The trigger of a hand-held heater has to be found at a glance, and this yellow ring round it marks the place. It sits in a round recess of 25.3 mm, 1.0 mm deep, in the head's front wall, with an 8.3 mm hole in the middle. A push button with an M8 neck passes through both and is tightened from behind; its bezel is 10.5 mm across and 0.6 mm thick, and should not stand out of the ring. 3000 a year.

Moulding in yellow PC-ABS gives colour right through, so scratches don't show as they would on paint.

The disc is 25 mm across, which leaves 0.15 mm all round in the recess, and 1.6 mm thick, so it stands 0.6 mm proud and a finger can feel its edge. A 0.3 mm chamfer takes the sharpness off that edge. The middle has the wall's 8.3 mm hole and a counterbore of 10.8 mm, 0.6 mm deep, where the bezel lies flush. Under the bezel 1.0 mm of plastic remains to be clamped, so no glue or screws are needed.

The gate leaves a stub that would jam in the recess. It therefore sits in a pocket in the lower rim, 4 mm wide, 0.5 mm deep and 1 mm high, which the recess hides.

The part in FreeCAD (millimetres):

```python
"""Button disc. A legend ring that the switch clamps into its recess; z = 0 is the face of the head."""

import FreeCAD as App
import Part
from FreeCAD import Vector

BUTTON_D = 10
DISC_D = 25
DISC_T = 1.6
DISC_PROUD = 0.6
NECK_HOLE = 8.3
BEZEL_T = 0.6
GATE_POCKET = Vector(1, 4, 2)  # half sunk in an edge, it takes the stub of the gate

bottom = DISC_PROUD - DISC_T

disc = Part.makeCylinder(DISC_D / 2, DISC_T, Vector(0, 0, bottom))
top_edges = [e for e in disc.Edges if abs(e.CenterOfMass.z - DISC_PROUD) < 1e-4]
disc = disc.makeChamfer(0.3, top_edges)

neck = Part.makeCylinder(NECK_HOLE / 2, DISC_T + 2, Vector(0, 0, bottom - 1))
bezel = Part.makeCylinder(BUTTON_D / 2 + 0.4, BEZEL_T + 1, Vector(0, 0, DISC_PROUD - BEZEL_T))
pocket = Part.makeBox(*GATE_POCKET, Vector(-DISC_D / 2, 0, bottom) - GATE_POCKET / 2)

result = disc.cut(neck).cut(bezel).cut(pocket)
Part.show(result)
```
